Needed: the base of a gantry robot's travelling unit, 120 a year, half left-handed and half right-handed, carrying 270 kg, a 1.3 kN m forward tilt and 4.3 kN of rack force. In mm from the unit's middle (u outward, y rearward), rail blocks sit below at u −105 and 135, y ±90 (M8, 40 square) and above at u ±45, y −190 and 170 (M6, 35 square); a reducer stands at (250, 5.2) with pilot 110 and four M8 on 130, and a bracket 156 long in y, 19 thick, at (134, −225) with three M10 at 60 pitch. Small parts are screwed on at (170, −38), (0, 112), (−120, 5), (−110, −45), (260, −121), (200, 142), (−108, 186) and (6, 22), and M12 × 1 switches sit at u −70, 100 and 135, y −45.

Every neighbour bolts to one of two parallel faces, so a flat plate does the job. I laser-cut it from 20 mm S235 and grind both faces, which leaves 19 mm and gives both sets of blocks a true seat.

The outline follows the bolted parts, about 485 × 508 mm over all. Three windows take out metal where nothing is fastened; the largest, 112 × 228 mm, saves nearly 4 kg.

One plate serves both hands when it is turned over. All holes therefore run right through, and the reducer's circle has eight M8 threads instead of four, so that four of them fit either way up. Its 110 mm pilot bore is finished by milling.

Reamed 5 mm holes beside the rear lower blocks and the outer upper blocks take stop pins. The blocks are pushed against these before they are screwed down, which sets the unit square to its rails. Two more pins locate the bracket.

The part in CadQuery (millimetres):

```python
"""Carriage plate. Drawn for the right-handed unit (2), with X as u; turned over, it serves the left-handed one (1)."""

import math
import cadquery as cq


def grid(xs, ys):
    return [(x, y) for x in xs for y in ys]


def shifted(points, *offsets):
    return [(x + dx, y + dy) for dx, dy in offsets for x, y in points]


def handed(side, points):
    return [(side * x, y) for x, y in points]


def pair(half, middle=0):
    return (middle - half, middle + half)


def row(count, pitch, middle=0):
    return [middle + (k - (count - 1) / 2) * pitch for k in range(count)]


def polar(r, degrees):
    return (r * cos(degrees), r * sin(degrees))


def ring(d, count, first):
    return [polar(d / 2, first + 360 * k / count) for k in range(count)]


def sin(degrees):
    return math.sin(math.radians(degrees))


def cos(degrees):
    return math.cos(math.radians(degrees))


CLEAR = {3: 3.4, 4: 4.5, 5: 5.5, 6: 6.6, 8: 9, 10: 11, 12: 13.5, 16: 18}
DOWEL = 5
SHEET = 2
GRIND = 0.5  # what grinding takes off a face
PLATE = 20 - 2 * GRIND  # the plates that carry a drive
TEETH = 30
RACK_PITCH = 20 / 3
PITCH_R = TEETH * RACK_PITCH / (2 * math.pi)
RACK_DROP = PLATE + 40  # from the reducer's flange to the rack's seat
PILOT = 110
GUIDE_30 = {"block_w": 60, "holes": 40}  # profile rail size 30
GUIDE_25 = {"block_w": 48, "holes": 35}  # profile rail size 25
FLAG_SCREWS = grid((-38, -27), [0])
HOLDER_L = 40
HOLDER_SCREWS = grid(pair(12), pair(19))
STRIKER_SCREWS = grid(pair(11), [0])
X_RAIL_Y = 90
X_RACK_Y = 37
CARRIAGE_IN, CARRIAGE_OUT, CARRIAGE_BACK = -140, 345, 205
X_BLOCKS = grid((-105, 135), pair(X_RAIL_Y))
X_BLOCK_PINS = [(u, y - (GUIDE_30["block_w"] + DOWEL) / 2) for u, y in X_BLOCKS if y > 0]
X_DRIVE = (250, X_RACK_Y - PITCH_R)
X_LANE = -45
X_SENSORS = grid((100, 135), [X_LANE])  # the outer limit, and home 35 mm before it
X_STRIKER = (170, -38)
GAP_SENSOR = (-70, X_LANE)
GAP_FLAG_U = -143
GAP_HOLDER = (CARRIAGE_IN + HOLDER_L / 2, 5)
CARRIAGE_SENSORS = {1: [*X_SENSORS, GAP_SENSOR], 2: X_SENSORS}
Y_RAIL_U = 45
Y_RACK_SEAT_T = 10 - GRIND
Y_BLOCKS = grid(pair(Y_RAIL_U), (-190, 170))
Y_BLOCK_PINS = [(u + (GUIDE_25["block_w"] + DOWEL) / 2, y) for u, y in Y_BLOCKS if u > 0]
ARM_W = 150
Y_STRIKER_Y = 112
Y_DRIVE_U = ARM_W / 2 + Y_RACK_SEAT_T + RACK_DROP
Y_DRIVE_Y = -225
BRACKET_W = 156
BRACKET_SCREWS = row(3, 60)
BRACKET_DOWELS = pair(30)
MOTOR_COVER_HALF = BRACKET_W / 2 + SHEET
STAY_U = 260
STAY_FEET = grid(pair(60), [24])
STAY_Y = Y_DRIVE_Y + MOTOR_COVER_HALF
TUNNEL_U = 6
TUNNEL_Y = 22
TUNNEL_SCREWS = grid(pair(63), pair(54))
CHAIN_POST_U = 200
CHAIN_POST_Y = 170
CHAIN_POST_FEET = grid(pair(25), [-28])
Y_CHAIN_U = -108
Y_REST_Y = 160
Y_BRACKET_FEET = grid(pair(16), [26])


def outline(points, radius):
    """A closed polygon with all its corners rounded."""
    return cq.Sketch().polygon([*points, points[0]]).vertices().fillet(radius)


def block_holes(guide, blocks):
    return shifted(grid(pair(guide["holes"] / 2), pair(guide["holes"] / 2)), *blocks)


nose = Y_DRIVE_Y - BRACKET_W / 2
bracket = (Y_DRIVE_U - PLATE / 2, Y_DRIVE_Y)

# outline and windows
plate = cq.Workplane("XY").placeSketch(
    outline([(CARRIAGE_IN, -135), (-80, -225), (95, -225), (115, nose), (155, nose), (165, STAY_Y), (CARRIAGE_OUT, STAY_Y),
             (CARRIAGE_OUT - 15, 50), (245, 110), (245, 180), (100, CARRIAGE_BACK), (CARRIAGE_IN, CARRIAGE_BACK)], 10)
).extrude(PLATE)
for at, size in (((TUNNEL_U, -26), (112, 228)), ((260, -103), (90, 48)), ((120, 158), (60, 42))):
    window = cq.Workplane("XY", origin=(*at, 0)).rect(*size).extrude(PLATE).edges("|Z").fillet(20)
    plate = plate.cut(window)

for d, points in (
    (PILOT, [X_DRIVE]),
    (8, shifted(ring(130, 8, 22.5), X_DRIVE)),
    (CLEAR[8], block_holes(GUIDE_30, X_BLOCKS)),
    (CLEAR[6], block_holes(GUIDE_25, Y_BLOCKS) + shifted(HOLDER_SCREWS, GAP_HOLDER)),
    (CLEAR[8], shifted([p[::-1] for p in STRIKER_SCREWS], X_STRIKER) + shifted(STRIKER_SCREWS, (0, Y_STRIKER_Y))),
    (CLEAR[10], shifted(grid([0], BRACKET_SCREWS), bracket)),
    (DOWEL, shifted(grid([0], BRACKET_DOWELS), bracket) + X_BLOCK_PINS + Y_BLOCK_PINS),
    (12, CARRIAGE_SENSORS[1]),  # M12 x 1
    (6, shifted(STAY_FEET, (STAY_U, STAY_Y)) + shifted(CHAIN_POST_FEET, (CHAIN_POST_U, CHAIN_POST_Y))),
    (6, shifted(Y_BRACKET_FEET, (Y_CHAIN_U, Y_REST_Y))),
    (4, shifted(TUNNEL_SCREWS, (TUNNEL_U, TUNNEL_Y)) + shifted(handed(-1, FLAG_SCREWS), (GAP_FLAG_U, X_LANE))),
):
    plate = plate.faces(">Z").workplane(origin=(0, 0, PLATE)).pushPoints(points).hole(d)

result = plate
```
